To the right of a centrifuge's chamber, a bay with a 120 V compressor and a fan of 134 mm bore needs one cover for its side and top, through which the fan draws its air but a 12 mm test finger can't enter. In mm from the rotor's axis (x right, y back) and the bench (z), the frame ends at x 456 between y −282 and 288, with M3 threads at y −262 and 268, z 50 and 270; the top edge rests on a steel upstand at x 285 to 286.5, z 323, beside a lid that ends at x 283, and passes over frame walls 320 high. It bears no machine load, is wiped with 70% ethanol, sees −10 to 40 °C and may reach out to x 463; 3,000 are made a year.

Side and roof in one piece leave no seam above the compressor. It is injection moulded in PC-ABS V0, which resists flame next to mains parts, with an even 3 mm wall and a coat of lacquer.

The mould opens sideways, and that sets the form. The roof falls 1.8 mm over its 164 mm width, about 0.6°, which is the draft it needs to release. The air slots run the same way and need no slides.

There are 48 slots of 68 × 6 mm. They open 48 × 400 ≈ 19,200 mm², against π/4 × 134² ≈ 14,100 mm² for the fan, so the cover doesn't throttle it. At 6 mm high they keep the test finger out.

The screw holes are 5 mm for M3. Between screws 530 mm apart, plastic and steel differ by 530 × 63 × 10⁻⁶ × 30 ≈ 1 mm when cooled from 20 to −10 °C; the holes allow 1 mm each way. An M3 button head, 5.7 mm wide, would bear on only 0.35 mm round such a hole, so each screw has a 7 mm washer.

CAD program (FreeCAD, mm):

```python
"""Side cover."""

import math

import FreeCAD as App
import Part
from FreeCAD import Vector

X = Vector(1, 0, 0)
RIGHT = 456
FRONT = -282
REAR = 288
FOOT_H = 15
FLANGE_HOLE = 20
FLANGE_YS = (FRONT + FLANGE_HOLE, REAR - FLANGE_HOLE)
SIDE_SCREWS = [(y, z) for y in FLANGE_YS for z in (50, 270)]
WALL, DRAFT = 3, 0.6
BAY_LEFT = 284.5
BAY_RIGHT = 463
BAY_TOP = 326


def outline(points, y):
    """A face across Y through corners (x, z) or (x, z, radius), the first one sharp."""
    corners = [Vector(p[0], y, p[1]) for p in points]
    count = len(points)
    edges, last = [], corners[0]
    for i in range(1, count + 1):
        point, corner = points[i % count], corners[i % count]
        if len(point) == 2:
            edges.append(Part.LineSegment(last, corner).toShape())
            last = corner
            continue
        radius = point[2]
        back = (corners[i - 1] - corner).normalize()
        ahead = (corners[(i + 1) % count] - corner).normalize()
        half = back.getAngle(ahead) / 2
        start = corner + back * (radius / math.tan(half))
        middle = corner + (back + ahead).normalize() * (radius / math.sin(half) - radius)
        end = corner + ahead * (radius / math.tan(half))
        edges.append(Part.LineSegment(last, start).toShape())
        edges.append(Part.Arc(start, middle, end).toShape())
        last = end
    return Part.Face(Part.Wire(edges))


def oblong(x, y0, z0, y1, z1):
    """A rectangular wire across X."""
    corners = [(y0, z0), (y1, z0), (y1, z1), (y0, z1), (y0, z0)]
    return Part.makePolygon([Vector(x, y, z) for y, z in corners])


def slot(y, z, length, width):
    """A slot along Y through the right wall, centred on (y, z)."""
    r = width / 2
    a = length / 2 - r
    p1, p2 = Vector(RIGHT, y - a, z - r), Vector(RIGHT, y + a, z - r)
    p3, p4 = Vector(RIGHT, y + a, z + r), Vector(RIGHT, y - a, z + r)
    wire = Part.Wire([
        Part.LineSegment(p1, p2).toShape(),
        Part.Arc(p2, Vector(RIGHT, y + a + r, z), p3).toShape(),
        Part.LineSegment(p3, p4).toShape(),
        Part.Arc(p4, Vector(RIGHT, y - a - r, z), p1).toShape(),
    ])
    return Part.Face(wire).extrude(X * WALL)


def side_line(t):
    """The side cover's section, t inside its skin."""
    x = RIGHT + WALL - t
    return [(x, FOOT_H), (x, BAY_TOP - 8 - t / 2, 5 - t), (RIGHT - 7 - t / 4, BAY_TOP - 1.8 - t, 5 - t), (BAY_LEFT, BAY_TOP - t)]


front = FRONT + 0.5
section = outline(side_line(0) + side_line(WALL)[::-1], front)
cover = section.extrude(Vector(0, REAR - front, 0))

# drafted front and rear ends
inset = (BAY_RIGHT - BAY_LEFT) * math.tan(math.radians(DRAFT))
bay = Part.makeLoft([
    oblong(BAY_LEFT, front, 0, REAR, 400),
    oblong(BAY_RIGHT, front + inset, inset, REAR - inset, 400 - inset),
], True, True)
cover = cover.common(bay)

# air inlet
inlet = [slot(-60 + 80 * (i - 1.5), 150 + 14 * (j - 5.5), 68, 6) for i in range(4) for j in range(12)]
cover = cover.cut(inlet)

screws = [Part.makeCylinder(5 / 2, WALL, Vector(RIGHT, y, z), X) for y, z in SIDE_SCREWS]
cover = cover.cut(screws)

result = cover
Part.show(result)
```
